- Purpose: the seat that holds and centres the differential in a driven axle of a container carrier.
- Datum: the axle's centre plane, and the wheel axis where it crosses the vehicle's middle.
- Axle web: front face 100 mm ahead of the centre plane, with a 322 mm hole; the web is 440 high there.
- Differential: goes in from the front. It has a pilot of 319.8 mm and a flange of 404 x 15 that must seat 123 mm ahead of the centre plane. Twelve M12 x 35 screws lie on a 366 circle, the first 15° from the horizontal.
- Peak loads: 5.6 kN·m about the wheel axis, 1.5 kN·m about the input shaft.
- The web is welded, so its face will not be flat.
- 200 a year.

The gears need a true face and bore, which a welded web can't give. A separate ring is therefore welded on and finished in place. It is laser cut from 25 mm S355, with the screw holes drilled and tapped while it is still flat.

After welding and stress relief it is faced down to 23 mm and bored to 320. That gives the pilot 0.2 mm and puts the seat 123 mm from the centre plane. The screws reach 20 mm into the ring, more than one and a half diameters.

The peak moment loads the worst screw with 5,600 / (6 x 0.183) = 5.1 kN, which is little for an M12. At 410 outside, the ring leaves 16 mm beyond each thread.

Two ears reach out to 480 mm. Their four 6.6 mm holes lie outside the 414 mm that is faced, and take M6 screws that hold the flat ring while it is drilled and tapped. They can't hold the axle on the mill: they have no thread, and once the ring is welded on, the web closes them behind. For facing and boring, the axle must be clamped by its beam, on both sides of the ring.

CAD program (FreeCAD, mm):

```python
"""Carrier ring. Welded on the front web, then faced and bored for the differential. Its ears hold it while it is drilled flat, before welding.
Z = 0 is its back, on the web, 100 mm ahead of the axle's centre plane. Z points ahead, X along the wheel axis and Y up."""

import math
import FreeCAD as App
import Part
from FreeCAD import Vector

FACING_PLAY = 4
DIFF_D = 320
DIFF_SCREWS = (366, 12)
CARRIER_D, CARRIER_T, CARRIER_STOCK, CARRIER_EARS = 410, 23, 2, (480, 100)
FIXTURE_D = 6.6  # holes by which wide plates are screwed down on the mill
SIDES = (1, -1)


def holes(d, depth, *places):
    """Cylinders that cut round holes up from Z = 0."""
    return [Part.makeCylinder(d / 2, depth, Vector(x, y, 0)) for x, y in places]


def grid(w, h, at=(0, 0)):
    return [(at[0] + i * w / 2, at[1] + j * h / 2) for i in SIDES for j in SIDES]


def ring(pcd, count, start=0):
    return [(pcd / 2 * math.cos(a), pcd / 2 * math.sin(a)) for a in (math.radians(start + 360 * k / count) for k in range(count))]


CARRIER_FIXTURE = grid(CARRIER_EARS[0] - 30, CARRIER_EARS[1] - 40)
stock = 0

height = CARRIER_T + CARRIER_STOCK
ears = Part.makeBox(*CARRIER_EARS, height, Vector(-CARRIER_EARS[0] / 2, -CARRIER_EARS[1] / 2, 0))
carrier = Part.makeCylinder(CARRIER_D / 2, height).fuse(ears).removeSplitter()
carrier = carrier.cut(
    holes(DIFF_D - 2 * stock, height, (0, 0))
    + holes(12, height, *ring(*DIFF_SCREWS, 15))
    + holes(FIXTURE_D, height, *CARRIER_FIXTURE)
)
if not stock:
    carrier = carrier.cut(Part.makeCylinder((CARRIER_D + FACING_PLAY) / 2, CARRIER_STOCK, Vector(0, 0, CARRIER_T)))

result = carrier.removeSplitter()
Part.show(result)
```
